- Needed: 240 a year, two for each pipe inspection camera.
- Job: close the gear or wiring case in the side of a camera fork and, on one of the two arms, keep a small gear from sliding off its pin.
- Datum: the middle of the rear edge of the arm's flat outer face; u forward, v up, in mm.
- Arm's face: v = ±23 from u = 0, nose R23 about (74, 0).
- The case's opening is up to 35 wide.
- M2.5 threads in the arm at (7, 0), (94.25, 0), (18, ±16), (52, ±20.25) and (79, ±19.6).
- A rubber seal holds the cover's inner face 0.8 off the arm. The gear's hub ends 0.6 off it, leaving 0.2 of play.
- Pressure: 0.1 MPa of water inward, or 0.08 MPa of gas outward.
- Sewage and grit, and knocks against pipe walls.

A flat plate does the whole job, so I cut it by laser from 304 stainless sheet, which stands up to sewage and knocks without a coating. It follows the arm's outline, but starts 2 mm from the rear edge, with 5 mm corners.

Stiffness sets the thickness, because the gear behind has only 0.2 mm of play. Taken as a strip 35 mm wide under 0.1 MPa, 1.9 mm sheet bends by 0.142 × 0.1 × 35⁴ / (193,000 × 1.9³) = 0.016 mm. A 1 mm sheet would bend by 0.11 mm and use up half the play. Stress is low, at 0.75 × 0.1 × (35 / 1.9)² = 25 MPa.

Gas pushing outward over the full 4,130 mm² gives about 330 N, or 41 N a screw. The eight holes are 2.8 mm, a plain clearance on M2.5, so the cover drops on without a fight.

The part in CadQuery (millimetres):

```python
"""Fork cover."""

import cadquery as cq

FINE_MODULE = 0.8
PINION_TEETH = 18
IDLER_TEETH = 36
TILT_TEETH = 40
FORK_R = 23
TILT_MOTOR_Y = 22
TILT_IDLER_Y = TILT_MOTOR_Y + FINE_MODULE * (PINION_TEETH + IDLER_TEETH) / 2
TILT_Y = TILT_IDLER_Y + FINE_MODULE * (IDLER_TEETH + TILT_TEETH) / 2
FORK_SCREWS = [(TILT_Y + 20.25, 0), (7, 0)] + [(y, s * z) for y, z in ((18, 16), (52, 20.25), (TILT_Y + 5, 19.6)) for s in (-1, 1)]
SHEET_T = 1.9


def fork_side():
    """The cover's outline, which starts 2 mm from the rear edge of the arm's face: u forward, v up."""
    return (
        cq.Workplane("XY")
        .moveTo(2, -FORK_R)
        .lineTo(TILT_Y, -FORK_R)
        .threePointArc((TILT_Y + FORK_R, 0), (TILT_Y, FORK_R))
        .lineTo(2, FORK_R)
        .close()
    )


cover = (
    fork_side()
    .extrude(SHEET_T)
    .edges("|Z")
    .edges("<X")
    .fillet(5)
    .faces(">Z")
    .workplane(origin=(0, 0, 0))
    .pushPoints(FORK_SCREWS)
    .hole(2 * 1.4)
)

result = cover
```
